- Carries an 18 kg electronics card cage low in a machine cabinet.
- Positions in mm from the cabinet's front left corner on the floor: x right, y rearward, z up.
- It rests on two frame tubes, 50 wide, running along x with middles at y 25 and 665 and tops at z 160. Each has M5 threads at x 110 and 360.
- The cage's base covers x 120 to 350, y 84 to 566. Its four 4.5 holes are at x 130 and 340, y 95 and 555. There is no access from beneath once the shelf is in.
- Free room: x 72 to 400, y 0 to 690.
- Indoors; the machine is rolled over door sills on castors, so allow three times the weight.
- 60 needed each year.

This is a short bridge: 590 mm clear between the tubes, with 180 N spread over it. A flat plate is enough if it's thick enough to hold the cage's screws, since nobody can reach a nut below.

I take 4 mm S235, 300 x 674 mm, laser cut and zinc plated. Four M4 threads go straight into it, with nearly six turns each. Four 5.5 holes take the M5 screws into the tubes.

As a plate with free ends, loaded over the cage's 482 mm, the moment is 180 x (590 / 4 - 482 / 8) = 15.7 N m. The plate's own 55 N between the tubes adds 55 x 590 / 8 = 4.1 N m, so it's 19.8 N m in all. The section modulus is 300 x 4² / 6 = 800 mm³, which gives 25 MPa, or 74 MPa over a door sill. The sag is about 2.1 mm and less with the ends screwed down; a card cage doesn't mind that. Folded edges would stiffen it, but they would add bends for nothing.

The corners are rounded to 5 mm for the hands that slide it in.

CAD program (FreeCAD, mm):

```python
"""Cage shelf."""

import FreeCAD as App
import Part
from FreeCAD import Vector

DOWN = Vector(0, 0, -1)
TUBE = 50
LEG_FOOT = 100
SILL_Z = LEG_FOOT + TUBE / 2 + 10
SCANNER_DEPTH = 690
SCANNER_Y = (25, 665)
DRIVE_PANEL = 4
CLEARANCE = {3: 3.4, 4: 4.5, 5: 5.5, 6: 6.6, 8: 9}


def rods(points, way, d, length):
    return [Part.makeCylinder(d / 2, length, p, way) for p in points]


def grid(xs, ys, zs):
    return [Vector(x, y, z) for x in xs for y in ys for z in zs]


SHELF_TOP = SILL_Z + TUBE / 2 + DRIVE_PANEL
SHELF_BOLTS = grid((110, 360), SCANNER_Y, [SHELF_TOP])
CAGE_BOLTS = grid((130, 340), (95, 555), [SHELF_TOP])

shelf = Part.makeBox(385 - 85, SCANNER_DEPTH - 2 * 8, DRIVE_PANEL, Vector(85, 8, SHELF_TOP - DRIVE_PANEL))
corners = [e for e in shelf.Edges if e.BoundBox.ZLength > DRIVE_PANEL / 2]
shelf = shelf.makeFillet(5, corners)

# Clearance holes
shelf = shelf.cut(rods(SHELF_BOLTS, DOWN, CLEARANCE[5], DRIVE_PANEL))
# Tapped holes: through
shelf = shelf.cut(rods(CAGE_BOLTS, DOWN, 4, DRIVE_PANEL))

result = shelf
Part.show(result)
```
